We make the frames for a stencil screen ourselves. This is the long side.

The frame is 650 x 300 mm outside. Two short sides join it at the corners, and the machine grips the frame only by those short sides. Polyester mesh is stretched over the underside and glued there; it pulls each side inward with 1.5 N per mm. Inside the frame, blades 100 mm long work across its width, with their middle 10 mm off the frame's centre line. They need at least 10 mm of air at each end. The machine's clamps take a frame up to 25 mm high.

Screens are lifted out and washed in solvent several times a shift, so weight counts. The frame must not leak or hold paste at its corners. 120 a year.

The mesh bends this side inward, so width matters more than height. I choose 6063-T6 rectangular tube, 25 mm wide, 20 high, with a 2 mm wall. It is light, resists solvent and welds well.

The ends are mitred at 45°, with 650 mm between the long points. Mitres close the tube at the corner once welded, so no open end collects paste.

In a welded frame the pull gives about 37 N m, both at the corners and in the middle. The section modulus sideways is 1,095 mm³, so the stress is about 34 MPa. The side would bow in by about 1.3 mm; the frame should be held in by that much while the mesh is glued. A wider tube would bow less but weigh more at each wash.

Inside, 250 mm remain across the frame, far more than the blades need.

The part in OpenSCAD (millimetres):

```openscad
// Screen long side.

$fn = 96;

SKIN = 2;
SCREEN = [650, 300];
SCREEN_TUBE = [25, 20];

module screen_tube(length) {
    wide = SCREEN_TUBE[0];
    high = SCREEN_TUBE[1];
    difference() {
        linear_extrude(height = high, center = true)
            polygon([
                [wide - length / 2, -wide / 2],
                [length / 2 - wide, -wide / 2],
                [length / 2, wide / 2],
                [-length / 2, wide / 2]
            ]);
        cube([length, wide - 2 * SKIN, high - 2 * SKIN], center = true);
    }
}

screen_tube(SCREEN[0]);
```
